We need the frame that carries an air cylinder above a control valve. Heights are from the valve's bonnet face, distances from the stem's axis.

- Bonnet: 85 mm spigot, four M16 studs on a 120 mm circle at 45° to the front. Keep two 16 mm holes on that circle, front and back.
- Cylinder: flat underside at 410 mm, with eight M12 tapped holes on a 160 mm circle, the first at 22.5°. Tie rods, with their nuts, hang 23 mm below it at 171 mm radius.
- Stem guide: 71.9 mm flange, 4.8 mm thick, against the cylinder; below it a 52 mm nose, 13 mm long.
- Stem coupling: 155 mm wide, 53 mm deep, travelling between 112 and 271 mm. Slots 17 mm wide in its ends start 62.5 mm out. It is fitted from front and back, and must be held within 5° of rotation.
- Travel scale: two M4 screws, 89 mm to the right, at 177.5 and 289.5 mm.
- Rating plate: four 2.5 mm pins, 30 x 110 mm apart, outside the left leg, centred 28 mm behind the axis at 180 mm.

Load: 70 kN, pulling or pushing. Outdoor use. 300 a year.

The frame must carry 70 kN around a moving coupling and leave front and back open. I cast it in steel as one piece: foot, two legs and top ring. The mould parts through the middle of the legs, with 1.2° of draft.

Each leg is 120 mm wide and at least 15 mm thick. A 12 mm rib runs up its inside, starting 70 mm from the axis. The rib stiffens the leg and enters the coupling's slot by 7.5 mm, which limits turning to about 2°. Leg and rib have about 2,300 mm², so 35 kN gives about 15 MPa. Bending at foot and ring is higher and needs a proof test.

The legs end 60 mm in front of the axis, but the cylinder's screws sit up to 74 mm out and the bonnet's front hole is centred at 60 mm. Ring and foot therefore bow out to 93 mm.

Both ends are milled, and seats are milled for the nuts and screw heads. A 72 mm counterbore, 5 mm deep, takes the guide's flange. The 54 mm bore below it admits only the nose.

CAD program (FreeCAD, mm):

```python
"""Yoke."""

import math
import FreeCAD as App
import Part
from FreeCAD import Vector

YOKE_H = 410
LEG_OUT, LEG_IN, LEG_W, LEG_EDGE_R = 117, 102, 120, 5
HEEL_X, HEEL_Z, HEEL_R = 100, 62, 5  # the leg's outside sweeps in to the foot
INSTEP_X, INSTEP_Z = 86, 72  # and so does its inside
SHOULDER_R, ARCH_R = 25, 10
RIB_X, RIB_T, RIB_R = 70, 12, 3
RIB_ROOT_R = 3
LIP_Y, LIP_R, LIP_BLEND_R = 93, 145, 25  # foot and top ring bow out in front of the legs and behind them
FOOT_T, PAD_D, PAD_H = 24, 150, 3
BONNET_BORE, BONNET_PCD, BONNET_HOLE, BONNET_SIDE_HOLE = 85, 120, 18, 16  # bonnet spigot 85, four M16 studs
RING_T, RING_BORE = 20, 54  # only the guide's nose enters this bore, so it fits one way up
YOKE_PCD = 160
YOKE_SCREWS = 8
SEAT_X, SEAT_Y = 87, 17  # milled seats of the yoke screws
DRAFT = 1.2  # from the parting through the ribs
STOCK = 3  # on the casting's machined faces
SEAT_CUTTER_R = 10  # the seats run out in this radius
STROKE = 80  # rated; the coupling can go 4 mm lower, so that the whole thrust loads the valve's seat
GUIDE_FLANGE_D = 72
GUIDE_FLANGE_T = 5
CLAMP_Z = 153.5
CLAMP_H = 75
POINTER_T = 2.5
SCALE_X = 89
SCALE_SCREWS = 112
PLATE_Y = 28
PLATE_Z = 180
PLATE_PINS = (30, 110)
M12_CLEAR = 13.5
M4 = 4
PIN_D = 2.5
PIN_HOLE_DEPTH = 7
SLOPE = math.tan(math.radians(DRAFT))
RING_Z = YOKE_H - RING_T
POINTER_Z = CLAMP_Z + CLAMP_H / 2
SCALE_Z = POINTER_Z + POINTER_T + STROKE / 2
PLATE_ORIGIN = Vector(-LEG_OUT - SLOPE * (LEG_W / 2 - PLATE_Y), PLATE_Y, PLATE_Z)
PLATE_X_DIR = Vector(-SLOPE, -1, 0).normalize()
PLATE_NORMAL = Vector(-1, SLOPE, 0).normalize()


def polar(r, angle):
    return r * math.cos(math.radians(angle)), r * math.sin(math.radians(angle))


YOKE_SCREW_XY = [polar(YOKE_PCD / 2, (k + 0.5) * 360 / YOKE_SCREWS) for k in range(YOKE_SCREWS)]
BONNET_XY = [polar(BONNET_PCD / 2, 45 + 90 * k) for k in range(4)]
BONNET_SIDE_XY = [(0, side * BONNET_PCD / 2) for side in (-1, 1)]
SCALE_SCREW_Z = [SCALE_Z + side * SCALE_SCREWS / 2 for side in (-1, 1)]
BACK_FACE_R = RIB_X - 0.3  # the pad is faced up to the ribs
SEATS = [(RIB_T / 2, FOOT_T + SEAT_CUTTER_R, PAD_D / 2), (SEAT_Y, RING_Z - SEAT_CUTTER_R, SEAT_X)]


def revolved(*points):
    """A solid of revolution about z from (radius, z) corners."""
    corners = [Vector(x, 0, z) for x, z in points]
    face = Part.Face(Part.makePolygon(corners + corners[:1]))
    return face.revolve(Vector(0, 0, 0), Vector(0, 0, 1), 360)


def drafted_slab(z0, z1, way=1):
    """A level plate that has these faces at the legs' edges and thickens toward the parting; way -1: a gap, which narrows."""
    crown, fall = way * SLOPE * LEG_W / 2, way * SLOPE * (LIP_R - LEG_W / 2)
    points = [(0, z0 - crown), (LIP_R, z0 + fall), (LIP_R, z1 - fall), (0, z1 + crown), (-LIP_R, z1 - fall), (-LIP_R, z0 + fall)]
    corners = [Vector(-LIP_R, y, z) for y, z in points]
    return Part.Face(Part.makePolygon(corners + corners[:1])).extrude(Vector(2 * LIP_R, 0, 0))


def sweep_radius(foot_x, foot_z, x, z):
    """Radius of the arc that leaves an upright side at (x, z) and sweeps in to the foot."""
    return ((x - foot_x) ** 2 + (z - foot_z) ** 2) / (2 * (x - foot_x))


def outline(arcs, y, inset):
    """A symmetrical outline at y, from the arcs (x, z, radius, start, end) of its right side, moved in by inset."""
    right = [
        [Vector(x + (r - inset) * math.cos(a), y, z + (r - inset) * math.sin(a)) for a in (start, (start + end) / 2, end)]
        for x, z, r, start, end in arcs
    ]
    left = [[Vector(-p.x, p.y, p.z) for p in reversed(arc)] for arc in reversed(right)]
    loop = right + left
    edges = []
    for arc, following in zip(loop, loop[1:] + loop[:1]):
        edges.append(Part.Arc(*arc).toShape())
        if arc[2].distanceToPoint(following[0]) > 1e-6:
            edges.append(Part.makeLine(arc[2], following[0]))
    return Part.Wire(edges)


def drafted(arcs, y0, y1):
    """A solid that has this outline at y0 and narrows by the draft toward y1."""
    return Part.makeLoft([outline(arcs, y0, 0), outline(arcs, y1, SLOPE * abs(y1 - y0))], True, True)


def upright_edges(shape):
    return [e for e in shape.Edges if abs(e.tangentAt(e.FirstParameter).z) > 0.999]


def make_yoke_casting():
    """The yoke as cast, before its bores are cored."""
    edge, crown = LEG_W / 2, SLOPE * LEG_W / 2
    sole, floor, ceiling, roof = PAD_H, FOOT_T - PAD_H, RING_Z - STOCK, YOKE_H + STOCK

    # at the parting
    side, bottom, top = LEG_OUT + crown + 0.3, sole - crown, roof + crown
    r = sweep_radius(HEEL_X + crown, bottom, side, HEEL_Z)
    heel = math.asin((bottom + HEEL_R - HEEL_Z) / (r - HEEL_R))
    outside = [
        (side - r + (r - HEEL_R) * math.cos(heel), bottom + HEEL_R, HEEL_R, -math.pi / 2, heel),
        (side - r, HEEL_Z, r, heel, 0),
        (side - SHOULDER_R, top - SHOULDER_R, SHOULDER_R, 0, math.pi / 2),
    ]
    block = drafted(outside, 0, -LIP_Y - 1)

    # at the legs' front edge
    r = sweep_radius(INSTEP_X, floor, LEG_IN, INSTEP_Z)
    window = [
        (LEG_IN - r, INSTEP_Z, r, -math.pi / 4, 0),  # runs on below the floor
        (LEG_IN - ARCH_R, ceiling - ARCH_R, ARCH_R, 0, math.pi / 2),
    ]
    opening = drafted(window, -edge, 1).common(drafted_slab(floor, YOKE_H, -1))

    # the legs' rounded edges
    corners = [
        Vector(-LEG_OUT - crown, 0, 0),
        Vector(-LEG_OUT, -edge, 0),
        Vector(LEG_OUT, -edge, 0),
        Vector(LEG_OUT + crown, 0, 0),
    ]
    plan = Part.Face(Part.makePolygon(corners + corners[:1])).extrude(Vector(0, 0, 2 * YOKE_H))
    plan = plan.makeFillet(LEG_EDGE_R, [e for e in upright_edges(plan) if e.CenterOfMass.y < -edge + 0.01])

    # the lip blends into the legs' front
    reach = LIP_R + LIP_BLEND_R
    lean = math.acos((LIP_R - LIP_Y + edge + LIP_BLEND_R) / reach)
    end_x = reach * math.sin(lean)
    touch_x, touch_y = LIP_R * math.sin(lean), LIP_R - LIP_Y - LIP_R * math.cos(lean)
    mid_x = end_x - LIP_BLEND_R * math.sin(lean / 2)
    mid_y = -edge - LIP_BLEND_R * (1 - math.cos(lean / 2))
    lip_wire = Part.Wire([
        Part.Arc(Vector(-end_x, -edge, 0), Vector(-mid_x, mid_y, 0), Vector(-touch_x, touch_y, 0)).toShape(),
        Part.Arc(Vector(-touch_x, touch_y, 0), Vector(0, -LIP_Y, 0), Vector(touch_x, touch_y, 0)).toShape(),
        Part.Arc(Vector(touch_x, touch_y, 0), Vector(mid_x, mid_y, 0), Vector(end_x, -edge, 0)).toShape(),
        Part.makeLine(Vector(end_x, -edge, 0), Vector(-end_x, -edge, 0)),
    ])
    lip = Part.Face(lip_wire).extrude(Vector(0, 0, 2 * YOKE_H))
    lips = lip.cut(drafted_slab(floor, ceiling, -1))

    half = block.common(plan.fuse(lips).removeSplitter()).cut(opening).removeSplitter()
    yoke = half.fuse(half.mirror(Vector(0, 0, 0), Vector(0, 1, 0))).removeSplitter()

    r, rise = PAD_D / 2, 2 * STOCK
    pads = revolved((0, -rise), (r - rise, -rise), (r + rise, rise), (r + rise, FOOT_T - rise), (r - rise, FOOT_T + rise), (0, FOOT_T + rise))
    yoke = yoke.fuse(pads.common(drafted_slab(-STOCK, FOOT_T + STOCK))).removeSplitter()

    rib = Part.makeBox(
        LEG_IN + RIB_R - RIB_X,
        RIB_T,
        RING_Z - floor + PAD_H,
        Vector(RIB_X, -RIB_T / 2, floor - PAD_H),
    )
    rib = rib.makeFillet(RIB_R, upright_edges(rib))
    yoke = yoke.fuse([rib, rib.mirror(Vector(0, 0, 0), Vector(1, 0, 0))]).removeSplitter()

    roots = [
        e for e in yoke.Edges
        if abs(abs(e.CenterOfMass.y) - RIB_T / 2) < 0.01 and abs(e.CenterOfMass.x) > INSTEP_X
    ]
    return yoke.makeFillet(RIB_ROOT_R, roots)


r = SEAT_CUTTER_R
yoke = make_yoke_casting().common(
    Part.makeBox(2 * LIP_R, 2 * LIP_R, YOKE_H, Vector(-LIP_R, -LIP_R, 0))
)
for start, z, half in SEATS:
    for side in (-1, 1):
        y = -side * start
        slot = Part.Wire([
            Part.makeLine(Vector(-half, y, z - r), Vector(half, y, z - r)),
            Part.Arc(Vector(half, y, z - r), Vector(half + r, y, z), Vector(half, y, z + r)).toShape(),
            Part.makeLine(Vector(half, y, z + r), Vector(-half, y, z + r)),
            Part.Arc(Vector(-half, y, z + r), Vector(-half - r, y, z), Vector(-half, y, z - r)).toShape(),
        ])
        yoke = yoke.cut(Part.Face(slot).extrude(Vector(0, -side * LIP_Y, 0)))
yoke = yoke.cut(Part.makeCylinder(BACK_FACE_R, 2 * STOCK, Vector(0, 0, FOOT_T)))
yoke = yoke.removeSplitter()

holes = []
for places, d in (([(0, 0)], BONNET_BORE), (BONNET_XY, BONNET_HOLE), (BONNET_SIDE_XY, BONNET_SIDE_HOLE)):
    for x, y in places:
        holes.append(Part.makeCylinder(d / 2, FOOT_T + r, Vector(x, y, 0)))
for hole in holes:
    yoke = yoke.cut(hole)

down = Vector(0, 0, -1)
holes = [
    Part.makeCylinder(RING_BORE / 2, RING_T + r, Vector(0, 0, YOKE_H), down),
    Part.makeCylinder(GUIDE_FLANGE_D / 2, GUIDE_FLANGE_T, Vector(0, 0, YOKE_H), down),
]
for x, y in YOKE_SCREW_XY:
    holes.append(Part.makeCylinder(M12_CLEAR / 2, RING_T + 1, Vector(x, y, YOKE_H), down))
for z in SCALE_SCREW_Z:
    holes.append(Part.makeCylinder(M4 / 2, RIB_T, Vector(SCALE_X, -RIB_T / 2, z), Vector(0, 1, 0)))
for i in (-0.5, 0.5):
    for j in (-0.5, 0.5):
        place = PLATE_ORIGIN + PLATE_X_DIR * (i * PLATE_PINS[0]) + Vector(0, 0, j * PLATE_PINS[1])
        holes.append(Part.makeCylinder(PIN_D / 2, PIN_HOLE_DEPTH, place, PLATE_NORMAL * -1))
for hole in holes:
    yoke = yoke.cut(hole)

result = yoke.removeSplitter()
Part.show(result)
```
